- The post of a folding mast that carries radar, antennas, horn and lights on a small survey boat.
- Datum: the pivot axis. The post leans 21° aft when up and folds 58° further.
- Pivot: a flanged bush, 24.9 mm across, enters each side. The channel round the foot is 140 mm wide, its floor 71 mm below the datum.
- Radar plate: level, 988 mm above the datum. A crossbar meets both sides 647 mm up and 257 mm aft. A horn arm meets the front 640 mm up. A 22.2 mm light stalk enters the back, level, 951 mm up.
- Thirteen leads, a bundle 23.4 mm across, come from these fittings and leave forward, just above the pivot. Inside the post they run in braided sleeving, which keeps them off the edges of its holes.
- The mast weighs 16 kg complete. In waves, take three times that sideways, 470 N at 0.8 m above the pivot.
- Salt spray.

Thirteen leads need a hollow post, and fittings on four sides want flat faces to weld to. A stock rectangular tube of 6061-T6, 76.2 x 50.8 x 3.175 mm, gives both; it only has to be sawn and drilled.

Sideways bending is worst at the pivot, where the 25 mm holes cut the outer walls: 470 N x 0.8 m on 8,700 mm3 is 43 MPa.

The foot ends 35 mm below the pivot. Its corners then swing at 52 mm radius and clear the channel floor by 19 mm. The top is cut level, so the radar plate lies flat on it.

The radar's leads come in at the open top. The others enter by 15 mm holes behind the crossbar's ends, 16 mm behind the horn arm, and through the stalk's own 22.5 mm hole. They leave by a 25 mm port in the front, 60 mm above the pivot, where folding moves them little.

CAD program (CadQuery, mm):

```python
"""Mast tube. The origin lies on the pivot axis, z runs up along the leaning post, and y forward, square to it.

BAR_Y, BAR_Z, ARM_Z, STALK_Z and MAST_TOP are measured in the boat, level and plumb, where the pivot is at PIVOT_Y, PIVOT_Z.
"""

from math import cos, radians, sin, tan
import cadquery as cq


def sind(a):
    return sin(radians(a))


def cosd(a):
    return cos(radians(a))


def tand(a):
    return tan(radians(a))


PIVOT_Y = 1267
PIVOT_Z = 1350
RAKE = 21
MAST_W, MAST_D, MAST_WALL, MAST_R, MAST_FOOT, MAST_TOP = 50.8, 76.2, 3.175, 5, 35, 2338
MAST_EXIT = 60
PIVOT_BORE = 25
BAR_PORT = 15
BAR_Y = 1010
BAR_Z = 1997
LOOM_PORT = 25
STALK_D = 22.225
STALK_Z = (2301, 2606)
ARM_Z = 1990
MAST = cq.Plane((0, PIVOT_Y, PIVOT_Z), (1, 0, 0), (0, -sind(RAKE), cosd(RAKE)))


def mast_y(z, face=0):
    """The mast's middle at a height, or its front (1) or aft (-1) face."""
    return PIVOT_Y - (z - PIVOT_Z) * tand(RAKE) + face * MAST_D / 2 / cosd(RAKE)


MAST_L = (MAST_TOP - PIVOT_Z) / cosd(RAKE)


def block(w, l, z0, z1, r):
    return (
        cq.Workplane("XY", origin=(0, 0, z0))
        .box(w, l, z1 - z0, centered=(True, True, False))
        .edges("|Z")
        .fillet(r)
    )


def box_tube(w, h, wall, r, z0, z1):
    return block(w, h, z0, z1, r).cut(block(w - 2 * wall, h - 2 * wall, z0, z1, r - wall))


def on_mast(y, z):
    """A point of the centre plane, across and along the mast."""
    local = MAST.toLocalCoords(cq.Vector(0, y, z))
    return local.y, local.z


STALK_PORT = cq.Plane(
    (0, *on_mast(mast_y(STALK_Z[0], -1), STALK_Z[0])), (1, 0, 0), (0, cosd(RAKE), -sind(RAKE))
)  # level, as the stalk enters
STALK_HOLE = 22.5
MAST_PORTS = {"arm": (on_mast(mast_y(ARM_Z, 1), ARM_Z)[1], 16), "loom": (MAST_EXIT, LOOM_PORT)}

# level top
above = (
    cq.Workplane("YZ")
    .polyline([
        (-MAST_D, MAST_L + MAST_D * tand(RAKE)),
        (MAST_D, MAST_L - MAST_D * tand(RAKE)),
        (MAST_D, MAST_L + 2 * MAST_D),
        (-MAST_D, MAST_L + 2 * MAST_D),
    ])
    .close()
    .extrude(MAST_W, both=True)
)

pivot = cq.Workplane("YZ").circle(PIVOT_BORE / 2).extrude(MAST_W, both=True)
cable_ways = (
    cq.Workplane("YZ")
    .pushPoints([on_mast(BAR_Y, BAR_Z)])
    .circle(BAR_PORT / 2)
    .extrude(MAST_W, both=True)
)
stalk = cq.Workplane(STALK_PORT).circle(STALK_HOLE / 2).extrude(STALK_D, both=True)

part = (
    box_tube(MAST_W, MAST_D, MAST_WALL, MAST_R, -MAST_FOOT, MAST_L + MAST_D)
    .cut(above)
    .cut(pivot)
    .cut(cable_ways)
    .cut(stalk)
)
for s, d in MAST_PORTS.values():
    part = part.cut(cq.Workplane("XZ", origin=(0, 0, s)).circle(d / 2).extrude(-MAST_D))

result = part
```
